A small rover's differential turns on two 10 mm resin journals at up to about 300 rpm, and each journal needs a bearing in the printed plastic axle housing. From the housing's inner wall, the seat is 13 mm in diameter and 4.6 mm deep, the journal reaches 4 mm into it, and a 14 mm shoulder on the differential stands 1.7 mm inside the wall and must be located endways. The worst radial load is 26 N, from the final gear at stall; the housing is closed but will see some dust, and six bearings are needed a year.

Resin running directly in a printed bore would wear both, and the gear centres would drift. I turn a flanged bush from phosphor bronze. At 26 N on a 10 mm journal and 5.5 mm of length the pressure is only 0.5 MPa, so the short bearing is enough.

The bore is 10.3 mm, a loose fit that allows for the scatter of a printed journal. The outside is 12.9 mm, which leaves 0.1 mm on the diameter for adhesive; a press fit would strain the printed housing. A taper at the leading end guides the bush into its seat.

The flange is 15 mm across and 1.5 mm thick. It covers the 14 mm shoulder and leaves 0.2 mm of end play on each side, so the side thrust also runs on bronze.

CAD program (CadQuery, mm):

```python
"""Case bush."""

import cadquery as cq

GLUE_GAP = 0.1
JOURNAL_DEEP = 4
BUSH_FLANGE = 1.5
CASE_BUSH = (10.3, 13, 15, JOURNAL_DEEP)


def turned(points):
    """Revolves a section of (radius, z) about Z."""
    return cq.Workplane("XZ").polyline(points).close().revolve(360, (0, 0), (0, 1))


def shaft(profile):
    return turned([(0, profile[0][1]), *profile, (0, profile[-1][1])])


def bush_profile(_, seat_d, flange_d, long):
    """(radius, z) of a flanged bush, which is bonded into its printed seat."""
    seat = (seat_d - GLUE_GAP) / 2
    return [(seat - 0.4, -long), (seat, 0.8 - long), (seat, 0), (flange_d / 2, 0), (flange_d / 2, BUSH_FLANGE)]


size = CASE_BUSH

result = shaft(bush_profile(*size)).faces(">Z").workplane().hole(size[0])
```
